- Carries the pivot of a swinging caster beam at the front of a driverless vehicle, and props the base plate above it.
- Datum: the pivot axis, which runs fore and aft.
- Chassis floor: 4 mm plate, top face 38 mm below the axis. It has two 6.3 mm dowel holes, 28 mm to each side and 24 mm ahead of the beam's front face, and a 9 mm screw hole 12 mm before and behind each. Base plate: underside 86 mm above it, with M8 screw holes 46 mm to each side, 11 mm ahead of the beam's front face. The block stands ahead of the beam.
- Two flanged bronze bushes, 25 x 30 x 20 mm with 2 mm flanges, go in from the ends. The pivot needs 48 mm over the flanges.
- A belt guard 67 mm wide crosses fore and aft, from 57.5 mm above the axis up to the base plate. Cables need a way through below it.
- Load: about 1,100 N upright. A knock on one caster adds 200 N m across the pivot.
- The pivot must sit square on the floor plate and stay there.
- Dry indoor use; 100 a year.

The guard and cables cross exactly where a solid block would stand, so the block becomes a U: a body round the pivot and two posts up to the base plate. The posts are 18 mm wide at the top, about 12 mm at the root, and 74 mm apart, which leaves 3.5 mm beside the guard. The floor between them lies 25 mm above the axis, 10 mm over the bore, and cables pass there.

I mill it from 6061-T6. The outline and the 30 mm bore come from one side, so the bore is square to the end face. With 44 mm between the ends, the bushes' middles are 28 mm apart. The 200 N m knock then puts 7.1 kN on each, 14 MPa over 25 x 20 mm.

Four M8 threads, 16 mm deep, hold it to the floor. Screws in clearance holes could let it turn, so two reamed 6 mm seats, 56 mm apart, take dowels that place it. In the floor's 6.3 mm holes these have 0.15 mm of play each way, so a knock can still turn the block 0.3° either way of square, but no further. The casters swivel, so they run true all the same, but the pivot doesn't stay square as the brief asks. For that the floor's two dowel holes must be reamed to 6.05 mm through a drill jig: 0.025 mm of play each way leaves 0.05°. Each post has one M8 thread on top. Anodising protects it.

CAD program (build123d, mm):

```python
"""Beam block."""

from functools import cache
from build123d import *

Z_PLATE = 180
Z_TUB = 52
TUB_T = 4
Z_FLOOR = Z_TUB + TUB_T
CASTER_X = 175
CASTER_Y = 258
CASTER_H = 94
GEARBOX_X = 206
ROCKER_T = 10
BUSH_FLANGE = 2
SHOE_T = 6
SHOE_X = GEARBOX_X + ROCKER_T + SHOE_T - CASTER_X
BEAM_H = 60
BEAM_Y = SHOE_X - CASTER_Y  # the beam's front face
BEAM_BUSH_D = 30
BEAM_BLOCK_L, BEAM_BLOCK_FOOT, BEAM_BLOCK_SCREWS = 44, 84, [(x, y) for x in (-28, 28) for y in (-12, 12)]
BEAM_DOWEL_D, BEAM_DOWEL_DEPTH, BEAM_DOWELS = 6, 12, [(-28, 0), (28, 0)]  # they place the block on the chassis floor
BEAM_BLOCK_Y = BEAM_Y - BUSH_FLANGE - BEAM_BLOCK_L / 2
POST_X, POST_Y, POST_W = 46, -222, 20  # the block's two posts, either side of the belt guard; the next line sets POST_W to 18, and that is their width
END_T, END_H, EAR_X, EAR_H, POST_W, POST_H = 12, 111, 279, 120, 18, 160
PITCH = {3: 0.5, 4: 0.7, 5: 0.8, 6: 1, 8: 1.25}
CUT = Mode.SUBTRACT
FACING = {"+z": Rot(0, 0, 0), "-z": Rot(180, 0, 0), "+x": Rot(0, 90, 0), "-x": Rot(0, -90, 0), "+y": Rot(-90, 0, 0), "-y": Rot(90, 0, 0)}


def spots(way, level, points=((0, 0),)):
    """Places on a face that looks that way, at that level; points are the other two coordinates."""
    k = "xyz".index(way[1])
    return [Pos(*p[:k], level, *p[k:]) * FACING[way] for p in points]


def grid(us, vs):
    return [(u, v) for u in us for v in vs]


def pair(size):
    return -size / 2, size / 2


def shifted(points, by):
    return [(u + by[0], v + by[1]) for u, v in points]


def mirrored(half):
    """A whole outline from its right half."""
    return [*half, *((-p[0], *p[1:]) for p in reversed(half))]


def outline(points):
    """A sketch through corners (u, v), or (u, v, radius) where they are rounded."""
    face = Face(Wire.make_polygon([p[:2] for p in points]))
    for u, v, radius in (p for p in points if len(p) == 3):
        face = face.fillet_2d(radius, [face.vertices().sort_by_distance((u, v, 0))[0]])
    return face


def prism(axis, sketch, a, b, mode=Mode.ADD):
    """Extrudes a sketch, drawn in the other two coordinates, from a to b along the axis."""
    way = Vector(*(float(axis == k) for k in "xyz"))
    plane = {"x": Plane.YZ, "y": Plane.XZ, "z": Plane.XY}[axis]
    extrude(Pos(way * min(a, b)) * (plane * sketch), abs(b - a), dir=way, mode=mode)


def section(points):
    """Half section of a round piece through corners (diameter, z), or (diameter, z, chamfer)."""
    line, corners = [Vector(p[0] / 2, p[1]) for p in points], []
    for k, p in enumerate(points):
        ends = [line[k] + (line[j] - line[k]).normalized() * p[2] for j in (k - 1, (k + 1) % len(line))] if len(p) == 3 else [line[k]]
        corners += [(e.X, e.Y) for e in ends]
    return Plane.XZ * outline(corners)


def blind_taps(d, depth, places):
    """Tapped holes, with the core drill three pitches deeper."""
    core, end = round(d - PITCH[d], 1), depth + 3 * PITCH[d]
    tool = Solid.revolve(section([(0, 0), (d, 0), (d, -depth), (core, -depth), (core, -end), (0, -end - 0.3 * core)]), 360, Axis.Z)
    with Locations(*places):
        add(tool, mode=CUT)


def dowel_seats(d, depth, places):
    """Blind reamed holes with a lead-in, drilled a little deeper."""
    core, end = d - 0.2, depth + 1.5
    tool = Solid.revolve(section([(0, 0), (d + 1, 0), (d, -0.5), (d, -depth), (core, -depth), (core, -end), (0, -end - 0.3 * core)]), 360, Axis.Z)
    with Locations(*places):
        add(tool, mode=CUT)


POSTS_AT = grid((POST_X, -POST_X), [POST_Y])


@cache
def make_beam_block():
    """About the pivot's axis, at the middle of the block's length; x runs across the vehicle, -y ahead and z up. Its two posts lead the base plate's load past the belt guard, and the cables pass between them."""
    foot, top, y = Z_FLOOR - CASTER_H, Z_PLATE - CASTER_H, BEAM_BLOCK_L / 2
    inside, outside = (POST_X + u for u in pair(POST_W))
    with BuildPart() as p:
        prism("y", outline(mirrored([(BEAM_BLOCK_FOOT / 2, foot), (outside, top), (inside, top), (inside, BEAM_H / 2 - 5, 10)])), -y, y)
        revolve(FACING["+y"] * section([(0, -y), (BEAM_BUSH_D + 1, -y), (BEAM_BUSH_D, 0.5 - y), (BEAM_BUSH_D, y - 0.5), (BEAM_BUSH_D + 1, y), (0, y)]), Axis.Y, mode=CUT)
        blind_taps(8, 16, spots("-z", foot, BEAM_BLOCK_SCREWS) + spots("+z", top, shifted(POSTS_AT, (0, -BEAM_BLOCK_Y))))
        dowel_seats(BEAM_DOWEL_D, BEAM_DOWEL_DEPTH, spots("-z", foot, BEAM_DOWELS))
    return p.part


result = make_beam_block()
```
